The last gear of a toy-sized gearbox carries a robot car's wheel. z = 0 is its inner face, and z points to the wheel.

Requirements:
- Halve the speed of a nylon pinion: 15 teeth, module 0.5, 20°, shift +0.2, axis 11.17 mm away, from z = -0.5 to 2.6.
- Deliver 0.078 N·m at stall; 200 rpm in use.
- Carry 25 N across the shaft at z = 20.2.
- Run in a 5.55 mm bore in the housing, whose inner face is at z = 2.8 and outer end at z = 4.6.
- Fit TT-pattern wheels: 5.4 mm round, 3.7 mm over two flats, ending at z = 13.5. The hub's mouth is at z = 5.2, with a 0.5 mm chamfer.
- Hold a hardened 2 mm pin that reaches z = 11.2. Another gear turns on this pin and may rub on the inner face, out to a radius of 4.05 mm.
- Stay within a 9.9 mm radius.
- Make 12,000 a year, for greased indoor use.

Gear and shaft are one acetal moulding, so no joint has to carry the torque. Acetal also runs well against the nylon pinion. Thirty teeth with a shift of -0.2 suit the pinion. Over a 2.3 mm face, 10.4 N gives about 26 MPa.

The 25 N load bends the shaft by 25 × 15 = 375 N·mm where the flats begin. The steel pin could carry all of that at 478 MPa, so its bore runs 11.2 mm deep, well into the flatted length. The bore is four-sided. Two sides are 0.06 mm tight, and the two beneath the flats only guide the pin, so the flats do not swell.

A collar of 3.7 mm radius leaves 0.2 mm to the housing. The flats end in a 0.5 mm radius, which the hub's chamfer clears. The gate sits in a pocket 0.6 mm deep, so its stub cannot touch the gear that rubs there.

The model, in CadQuery:

```python
"""Output gear."""

import math
import cadquery as cq

TYRE_W = 26
TRACK = 126
PIN_DRAFT = 0.6
LEAD_IN = 0.3  # chamfer on the pin's bore and the shaft's end
BOX_X = 28  # inboard face from the centre line
BOX_T = 18.8
BOX_WALL = 1.2
SHAFT_D = 5.4
SHAFT_FLATS = 3.7
SHAFT_OUT = 9.5
PIN_D = 2
PIN_PRESS = 0.06
AXLE_PIN_Z, AXLE_PIN_L = 2, 24  # it runs through the outer bearing and on into the wheel's hub
MODULE, PRESSURE_ANGLE, BACKLASH = 0.5, 20, 0.1
PINION_TEETH = 9
LARGE_TEETH = 30
SMALL_SHIFT = 0.2
ADDENDUM, PINION_ADDENDUM = 1, 0.9  # in modules; this gear has the first, and the second is only for pinions of nine teeth
END_PLAY = 0.2
OUTPUT_Z = 14.8
GATE_POCKET_AT, GATE_POCKET_D, GATE_POCKET_DEPTH = 3.6, 2.4, 0.6  # sinks the output gear's gate below the face that the second gear runs on
HUB_OUT = 2
HUB_LEAD_IN = 0.5
WHEEL_Z = (TRACK - TYRE_W) / 2 - BOX_X  # its inboard face, on the gearbox


def polar(radius, angle):
    return radius * math.cos(angle), radius * math.sin(angle)


def tip_radius(count, shift):
    return MODULE * (count / 2 + shift + (PINION_ADDENDUM if count == PINION_TEETH else ADDENDUM))


def teeth(count, shift, z=0, gap_first=False):
    """Involute teeth at height z, with a tooth (or a gap) on +x."""
    angle = math.radians(PRESSURE_ANGLE)
    pitch = MODULE * count / 2
    base, root, tip = pitch * math.cos(angle), pitch - MODULE * (1.25 - shift), tip_radius(count, shift)

    def half_tooth(radius):
        roll = math.acos(min(base / radius, 1))
        return (math.pi / 2 + 2 * shift * math.tan(angle)) / count - BACKLASH / (4 * pitch) + math.tan(angle) - angle - math.tan(roll) + roll

    flank = [(r, half_tooth(r)) for r in (root, (root + tip) / 2, tip)]
    step = 2 * math.pi / count
    outline = cq.Workplane("XY", origin=(0, 0, z))
    for k in range(count):
        at = (k + gap_first / 2) * step
        rising, falling = [polar(r, at - a) for r, a in flank], [polar(r, at + a) for r, a in flank[::-1]]
        outline = outline.lineTo(*rising[0]) if k else outline.moveTo(*rising[0])
        outline = outline.threePointArc(*rising[1:]).lineTo(*falling[0]).threePointArc(*falling[1:])
    return outline.close()


def pin_seat(z, floor):
    """A four-sided blind bore up from z: two sides crush on the pin, and the two under the shaft's flats only guide it, so that these don't swell."""
    section = cq.Sketch().rect(PIN_D - PIN_PRESS, PIN_D).vertices().fillet(0.7)
    mouth = cq.Sketch().rect(PIN_D - PIN_PRESS + 2 * LEAD_IN, PIN_D + 2 * LEAD_IN).vertices().fillet(0.7 + LEAD_IN)
    bore = cq.Workplane("XY", origin=(0, 0, z)).placeSketch(section).extrude(floor - z)
    lead_in = cq.Workplane("XY", origin=(0, 0, z)).placeSketch(mouth).extrude(LEAD_IN, taper=45)
    return bore.union(lead_in)


collar, shoulder, end = BOX_T - BOX_WALL - END_PLAY - OUTPUT_Z, WHEEL_Z - HUB_OUT - OUTPUT_Z, BOX_T + SHAFT_OUT - OUTPUT_Z
draft = (end - shoulder) * math.tan(math.radians(PIN_DRAFT))

shaft = (
    cq.Workplane("XZ")
    .polyline([
        (0, 0),
        (SHAFT_D / 2 + 1, 0),  # thrust collar
        (SHAFT_D / 2 + 1, collar),
        (SHAFT_D / 2, collar),
        (SHAFT_D / 2, shoulder),
        (SHAFT_D / 2 - draft, end),
        (0, end),
    ])
    .close()
    .revolve(360, (0, 0, 0), (0, 1, 0))
)

# the flats run out in a radius, which the hub's lead-in clears
flat = (
    cq.Workplane("YZ", origin=(-SHAFT_D, 0, 0))
    .polyline([(SHAFT_FLATS / 2, shoulder), (SHAFT_D, shoulder), (SHAFT_D, end), (SHAFT_FLATS / 2 - draft, end)])
    .close()
    .extrude(2 * SHAFT_D)
    .edges(cq.selectors.NearestToPointSelector((0, SHAFT_FLATS / 2, shoulder)))
    .fillet(HUB_LEAD_IN)
)

gate_pocket = cq.Solid.makeCone(GATE_POCKET_D / 2 + 0.2, GATE_POCKET_D / 2, GATE_POCKET_DEPTH, cq.Vector(GATE_POCKET_AT, 0, 0))
end_pocket = cq.Solid.makeCone(0.7, 0.8, 1.2, cq.Vector(0, 0, end - 1.2))

result = (
    teeth(LARGE_TEETH, -SMALL_SHIFT, gap_first=True)
    .extrude(collar - 0.3)
    .union(shaft)
    .cut(flat)
    .cut(flat.mirror("XZ"))
    .faces(">Z")
    .edges()
    .chamfer(LEAD_IN)
    .cut(pin_seat(0, AXLE_PIN_Z + AXLE_PIN_L - OUTPUT_Z))
    .cut(gate_pocket)
    .cut(end_pocket)
)
```
